A short flexible connection is needed between the pump of a parts washer and the elbow that feeds its spout, 8,000 times a year. The two barbs face each other on one axis, with their roots 62 mm apart and their tips 26 mm apart; each is 18 mm long, with a neck 10.2 mm across for the first 12 mm and then a lip of 11 mm. It carries 200 litres an hour of gritty mineral degreaser at about 0.15 bar, lies in the same fluid, and has 25 mm from its axis to the nearest cover.

Mineral degreaser swells many rubbers, so the material comes first: NBR withstands oils, inside and out. The shape is a plain tube, so I cut it from extruded stock and need no mould.

The bore is 10 mm. It grips the 10.2 mm necks and stretches by a tenth over the 11 mm lips, which can still be done by hand. A length of 60 mm leaves 1 mm at each root, so the hose covers 17 mm of each barb and doesn't push the pump and elbow apart. Behind each lip, the 12 mm neck gives a 6 mm wide ear clamp a straight seat.

The wall is 2.5 mm, for an outside of 15 mm. Pressure hardly loads it: 0.015 MPa x 5 / 2.5 is 0.03 MPa. The 26 mm of free hose between the tips takes up small errors in line between the barbs.

The model, in CadQuery:

```python
"""Hose."""

import cadquery as cq

HOSE_D = 15
HOSE_BORE = 10
HOSE_L = 60


result = cq.Workplane("XY").circle(HOSE_D / 2).circle(HOSE_BORE / 2).extrude(HOSE_L)
```
